Each pole of a 12 kV, 630 A gas-filled switch needs a conductor that passes down through the cast resin housing to the cable. Distances run downward from the rotor's axis.

- Resin surrounds the conductor from 113 to 172 mm. Above is SF6 at 0.04 MPa gauge, below is air. The resin is cast round it and must hold it and seal.
- Cable end: M10 × 15 in a hexagon 17 mm across flats, which stands 4 mm proud of the resin at 172 mm. The fitter holds it with a spanner.
- Inner end: a copper contact, 8 mm thick, centred on the pole's middle plane. It ends at 110 mm and is held by an M8 screw at 99 mm, which reaches 10 mm beyond it. It must not turn.
- Current: 630 A continuous, 25 kA for 2 s. Joints must stay cool without service.
- Yearly need: 6,000.

I turn this stem from copper bar, as nearly all of it is round, and then mill the lap and the hexagon. The prescribed hexagon is the tight spot: 250 mm² less 78 mm² for the thread leaves 172 mm², or 630 / 172 = 3.7 A/mm². I can't enlarge it, so the stem has its full 30 mm diameter right behind it and draws the heat away. There the load is only 630 / (707 − 78) = 1.0 A/mm².

At the inner end a flat lies 4 mm behind the pole's middle plane, so the 8 mm contact sits central. The lap is 22 mm long, and a shoulder at 110 mm stops the contact from turning on its single screw. Up to 11 mm of copper remains for the M8 thread.

Two grooves, 2.5 mm deep, lock the stem in the resin. Their flanks slope and their edges are rounded, because sharp ones would start cracks. The joint faces are silvered; the surface that bonds to the resin is masked.

The model, in build123d:

```python
"""Lower stem."""

from build123d import *

PITCH = {4: 0.7, 6: 1, 8: 1.25, 10: 1.5}
THREAD_LEAD = 0.2  # tapped holes are countersunk so far beyond the thread
SHROUD_H = -172
BOTTOM_H = SHROUD_H - 4
LOWER_THREAD = (10, 15)
TERMINAL_D = 20
TERMINAL_FLATS = 17
CONTACT_T = 8
STEM_D, STEM_END_R, STEM_STEP_R, CONTACT_SCREW_R = 30, 88, 110, 99
ANCHOR_R, ANCHOR_PITCH, ANCHOR_D, ANCHOR_W, ANCHOR_EDGE = 126, 22, 25, 6, 2


def tap_drill(size):
    return round(size - PITCH[size], 1)


def tapped(size, length):
    """The room of a blind tapped hole that enters at z = 0 and runs down, with its tap drill."""
    core, floor = tap_drill(size), -length - 3 * PITCH[size]
    with BuildPart() as room:
        with BuildSketch(Plane.XZ):
            Polygon(
                (0, 0), (0, floor - 0.3 * core), (core / 2, floor), (core / 2, -length), (size / 2, -length), (size / 2, -THREAD_LEAD),
                (size / 2 + THREAD_LEAD, 0), align=None,
            )
        revolve(axis=Axis.Z)
    return room.part


def outline(*corners):
    """A flat outline through corners (x, y) or (x, y, radius)."""
    points = [c[:2] for c in corners]
    anticlockwise = sum(a[0] * b[1] - b[0] * a[1] for a, b in zip(points, points[1:] + points[:1])) > 0
    with BuildSketch() as flat:
        Polygon(*(points if anticlockwise else points[::-1]), align=None)
        for x, y, radius in (c for c in corners if len(c) == 3):
            fillet(flat.vertices().sort_by_distance((x, y, 0))[0], radius)
    return flat.sketch


def hexagon_cut(flats, start, end):
    """What is milled off a round end to leave a hexagon."""
    with BuildPart() as chips:
        with BuildSketch(Plane.XY.offset(start)):
            Circle(flats)
            RegularPolygon(flats / 2, 6, major_radius=False, mode=Mode.SUBTRACT)
        extrude(amount=end - start)
    return chips.part


def end_edge(body, end):
    """The outer edge of a turned body's lower (0) or upper (-1) end."""
    return body.edges().filter_by(GeomType.CIRCLE).group_by(Axis.Z)[end].sort_by(SortBy.RADIUS)[-1]


def facing(at, depth, angle=0):
    """A place at (x, z) on the stem, so far in front of the pole's middle plane; its own z points to the front, along -y."""
    return Pos(at[0], -depth, at[1]) * Rot(90, 0, 0) * Rot(0, 0, angle)


def stem_blank(grooves, *end):
    """A terminal stem from its rounded inner end outward. Shallow, rounded grooves anchor it in the resin"""
    rim, root = STEM_D / 2, ANCHOR_D / 2
    floor, mouth = ANCHOR_W / 2, ANCHOR_W / 2 + rim - root
    profile = [(0, STEM_END_R), (rim, STEM_END_R, 3)]
    for z in (ANCHOR_R + k * ANCHOR_PITCH for k in range(grooves)):
        profile += [(radius, z + along, ANCHOR_EDGE) for radius, along in ((rim, -mouth), (root, -floor), (root, floor), (rim, mouth))]
    with BuildPart() as blank:
        with BuildSketch(Plane.XZ):
            add(outline(*profile, *end, (0, end[-1][1])))
        revolve(axis=Axis.Z)
        chamfer(end_edge(blank, -1), 0.5)
    return blank.part


def lower_stem_blank():
    """Its z points down from the rotor's axis. It keeps its full section up to the hexagon, and so draws the joint's heat away."""
    face, nose = -SHROUD_H, TERMINAL_D / 2
    with BuildPart() as blank:
        add(stem_blank(2, (STEM_D / 2, face), (nose, face), (nose, -BOTTOM_H)))
        add(hexagon_cut(TERMINAL_FLATS, -SHROUD_H, -BOTTOM_H), mode=Mode.SUBTRACT)
    return blank.part


blank = lower_stem_blank()
face = -BOTTOM_H
thread = LOWER_THREAD

with BuildPart() as piece:
    add(blank)
    with Locations((0, CONTACT_T / 2, STEM_STEP_R)):
        Box(STEM_D, STEM_D, STEM_D, align=(Align.CENTER, Align.MAX, Align.MAX), mode=Mode.SUBTRACT)
    with Locations(facing((0, CONTACT_SCREW_R), 0)):
        Hole(8 / 2)
    with Locations((0, 0, face)):
        add(tapped(*thread), mode=Mode.SUBTRACT)

result = piece.part
```
